The forearm of a 100 kg industrial arm joins a turning hub to the wrist, and 300 are needed a year. Measured from its rear face: the hub has a recess 204 mm across, sixteen M8 threads on a 184 mm circle and an 8 mm dowel at radius 92. The wrist's flange meets the front face at 631 mm, with a 128 mm spigot 6 mm high, a hole at radius 84 on the same side for an 8 mm dowel that is pressed into the forearm, and twelve holes for M8 on a 168 mm circle, 9° and 27° to either side of top, bottom and the side opposite the dowel. A 106 mm panel on the spigot reaches 9 mm past the front face, and a coil of leads 102 mm across lies inside. The rear end bears 2.1 kN m of bending at rest and 4.9 in the hardest start, with 1.6 kN m of twist. Users clamp hoses along the top, in oil mist.

The leads and the panel call for a hollow link, and the bending calls for a round one. It is sand cast in ductile iron round a core, then turned at both ends. Aluminium of the same shape would bend about 2.4 times as much.

The bore is 112 mm at the ends, which clears the panel by 3 mm all round, and up to 126 mm between them. Outside, the tube tapers toward the wrist, where bending is less, and its wall falls from about 14 to 10 mm. Even with 4.9 kN m the bending stress stays under 40 MPa, so stiffness and a castable wall set the thickness.

The rear flange is 16 mm thick and turned to 203.88 mm, to slip into the hub. Its screw heads clear the 168 mm root of the tube by 1.5 mm. The front end is a solid ring 45 mm long, deep enough for 18 mm of M8 thread. Two bosses on top have M8 threads for hose clamps.

CAD program (CadQuery, mm):

```python
"""Forearm. It lies along x: the rear face is at x = -454 and the front face at x = -1085. z is up, and both dowels are toward +y."""

import math
import cadquery as cq

STOCK = 3  # on cast faces that are machined
LEAD_IN = 1  # chamfer of seats and spigots
WIDE_PLAY = 0.12
PITCH = {8: 1.25}  # ISO 261, coarse
CLEAR = {8: 9}  # ISO 273, medium
FORE_FLANGE, FORE_FACE, FORE_FLANGE_THICK, FORE_CIRCLE = 204, -454, 16, 184
FORE_TUBE = [(84, -470), (79, -500), (76, -560), (75, -700), (73.5, -902), (76, -908), (76, -932), (72, -938), (70, -1030), (76, -1040)]  # radius, x
FORE_BORE, FORE_ROOM = 112, [(56, -486), (63, -530), (63, -890), (60, -930), (60, -1010), (56, -1036)]  # at the ends; radius and x between them
NOSE, NOSE_FROM, NOSE_FACE, NOSE_CIRCLE = 194, -1040, -1085, 168
NOSE_ANGLES = [a + b for a in (90, 180, 270) for b in (-27, -9, 9, 27)]
FORE_BOSSES, FORE_BOSS, FORE_BOSS_TOP = (-882, -612), 24, 98
WRIST_SPIGOT = 128
FORE_SCREW_SEAT = FORE_FACE - FORE_FLANGE_THICK


def polar(radius, angle):
    return radius * math.cos(math.radians(angle)), radius * math.sin(math.radians(angle))


def turned(profile):
    """A profile of (radius, x) or (radius, x, fillet) revolved about the x axis."""
    points = [(c[1], c[0]) for c in profile]
    sketch = cq.Sketch().polygon([*points, points[0]])
    for r, x, radius in (c for c in profile if len(c) == 3):
        sketch.reset().vertices(cq.selectors.NearestToPointSelector((x, r, 0))).fillet(radius)
    return cq.Workplane("XY").placeSketch(sketch.reset()).revolve(360, (0, 0, 0), (1, 0, 0))


rear = cq.Workplane("YZ", origin=(FORE_FACE, 0, 0))
front = cq.Workplane(cq.Plane((NOSE_FACE, 0, 0), (0, 1, 0), (-1, 0, 0)))

# Outside
flange = FORE_FLANGE / 2 + STOCK
forearm = turned([
    (0, FORE_FACE + STOCK), (flange, FORE_FACE + STOCK), (flange, FORE_SCREW_SEAT - STOCK), (FORE_TUBE[0][0], FORE_SCREW_SEAT - STOCK),
    *[(r, x, 200 if x > -800 else 4) for r, x in FORE_TUBE[1:]],
    (NOSE / 2, NOSE_FROM - 1, 6), (NOSE / 2, NOSE_FACE - STOCK), (0, NOSE_FACE - STOCK)])
for x in FORE_BOSSES:
    boss = (
        cq.Workplane("XY", origin=(x, 0, 66))
        .circle(FORE_BOSS / 2)
        .extrude(FORE_BOSS_TOP - 66)
        .faces(">Z").edges().fillet(3)
    )
    foot = cq.selectors.BoxSelector((x - 14, -14, 68), (x + 14, 14, 80), boundingbox=True)
    forearm = forearm.union(boss).edges(foot).fillet(5)

# Rooms
forearm = forearm.cut(turned([
    (0, FORE_FACE + 20), (FORE_BORE / 2, FORE_FACE + 20), *FORE_ROOM,
    (FORE_BORE / 2, NOSE_FACE - 20), (0, NOSE_FACE - 20)]))

# Rim of the flange
pilot = (FORE_FLANGE - WIDE_PLAY) / 2
forearm = forearm.cut(turned([
    (pilot - LEAD_IN, FORE_FACE), (pilot + 9, FORE_FACE), (pilot + 9, FORE_SCREW_SEAT),
    (pilot, FORE_SCREW_SEAT), (pilot, FORE_FACE - LEAD_IN)]))

# Rear face, screw seat and front face
forearm = (
    forearm
    .cut(rear.circle((FORE_FLANGE + 10) / 2).extrude(STOCK + 1))
    .cut(rear.workplane(offset=-FORE_FLANGE_THICK).circle((FORE_FLANGE + 10) / 2).circle(FORE_TUBE[0][0]).extrude(-(STOCK + 1)))
    .cut(front.circle((NOSE + 4) / 2).extrude(STOCK + 1))
)

# Wrist pilot
r = WRIST_SPIGOT / 2
forearm = forearm.cut(turned([
    (0, NOSE_FACE + 7), (r, NOSE_FACE + 7), (r, NOSE_FACE + LEAD_IN), (r + LEAD_IN, NOSE_FACE),
    (r + LEAD_IN, NOSE_FACE - STOCK), (0, NOSE_FACE - STOCK)]))

# Hub screws and dowel
forearm = forearm.copyWorkplane(rear).polarArray(FORE_CIRCLE / 2, 11.25, 360, 16).hole(CLEAR[8], FORE_FLANGE_THICK + 1)
forearm = forearm.copyWorkplane(rear).pushPoints([(FORE_CIRCLE / 2, 0)]).hole(8, 9)

# Wrist screws and dowel; taps are drilled three pitches further
core = math.ceil(round((8 - PITCH[8]) * 10, 3)) / 10
forearm = (
    forearm.copyWorkplane(front)
    .pushPoints([polar(NOSE_CIRCLE / 2, a) for a in NOSE_ANGLES])
    .cboreHole(core, 8, 18, 18 + 3 * PITCH[8])
)
forearm = forearm.copyWorkplane(front).pushPoints([(NOSE_CIRCLE / 2, 0)]).hole(8, 9)

# Dress screws
forearm = (
    forearm.copyWorkplane(cq.Workplane("XY", origin=(0, 0, FORE_BOSS_TOP)))
    .pushPoints([(x, 0) for x in FORE_BOSSES])
    .cboreHole(core, 8, 14, 14 + 3 * PITCH[8])
)

result = forearm
```
